A laser cutter's table is built from modules whose side members are square tubes, 203.2 mm outside and 190.5 mm inside, which also carry the fumes. We need the end piece that joins one tube to the next, 1,120 a year. From the tube's axis, a beam's wall is 124 mm to one side, and the slats' undersides are 183 mm above. If one table leg loses contact with the floor, the joint takes 4 kN of shear and 1.7 kN m of bending in the vertical plane. Spanners reach the joint from above and below only. Modules may sit 1 mm out of line, and hot dust passes through.

With a wall close beside the tube, the joint can grow only up and down. The flange is as wide as the tube, 203.2 mm, and 290 mm high, which leaves a 43 mm ear above and below for two M10 bolts each.

The bolts sit 124 mm from the axis, 22 mm off the tube, with room for a nut beside the weld. Bending puts 1.7 kN m / 248 mm / 2 = 3.4 kN on each bolt. On half the flange's width that gives 3.4 kN x 22.4 mm / 1,540 mm³ = 50 MPa at 9.53 mm thickness, which S235 takes easily.

The 183.2 mm opening is slightly smaller than the tube's bore, so the whole tube wall lands on metal. Holes of 12 mm give the bolts 1 mm each way. The part is flat, so it is laser-cut complete.

The part in build123d (millimetres):

```python
"""Duct flange."""

from build123d import *

CLEAR = {3: 3.4, 4: 4.5, 5: 5.5, 6: 6.6, 8: 9, 10: 11, 12: 13.5, 16: 17.5, 20: 22}  # clearance holes
DUCT = 203.2
DUCT_FLANGE_T, DUCT_FLANGE_H, DUCT_BOLTS = 9.53, 290, [(x, z) for x in (-60, 60) for z in (-124, 124)]
C = Align.CENTER
LO = Align.MIN
ON = (C, C, LO)
CUT = Mode.SUBTRACT
FAR = (0, 1, 0)


def facing(point, way):
    """A place at the point whose z axis looks that way."""
    return Plane(point, z_dir=way).location


def row(count, pitch):
    """Evenly spaced values about zero."""
    return [(k - (count - 1) / 2) * pitch for k in range(count)]


def block(xs, ys, zs, mode=Mode.ADD):
    with Locations((min(xs), min(ys), min(zs))):
        Box(*(abs(b - a) for a, b in (xs, ys, zs)), align=(LO, LO, LO), mode=mode)


def boss(d, length, way, points, mode=Mode.ADD):
    with Locations(*[facing(p, way) for p in points]):
        Cylinder(d / 2, length, align=ON, mode=mode)


def drill(d, depth, way, points):
    boss(d, depth, way, points, CUT)


def window(w, h, r, depth, plane, points=((0, 0),)):
    """Openings with round corners, cut from the plane along its normal."""
    with BuildSketch(plane) as openings:
        with Locations(*points):
            RectangleRounded(w, h, r) if 2 * r < min(w, h) else SlotOverall(max(w, h), min(w, h), rotation=90 * (h > w))
    extrude(openings.sketch, depth, dir=plane.z_dir, mode=CUT)


def across(y):
    """The plane square to y with x and z as its own axes; its normal points to -y."""
    return Plane.XZ.offset(-y)


with BuildPart() as flange:
    block(row(2, DUCT), (0, DUCT_FLANGE_T), row(2, DUCT_FLANGE_H))
    window(DUCT - 20, DUCT - 20, 10, DUCT_FLANGE_T, across(DUCT_FLANGE_T))
    drill(CLEAR[10] + 1, DUCT_FLANGE_T, FAR, [(x, 0, z) for x, z in DUCT_BOLTS])

result = flange.part
```
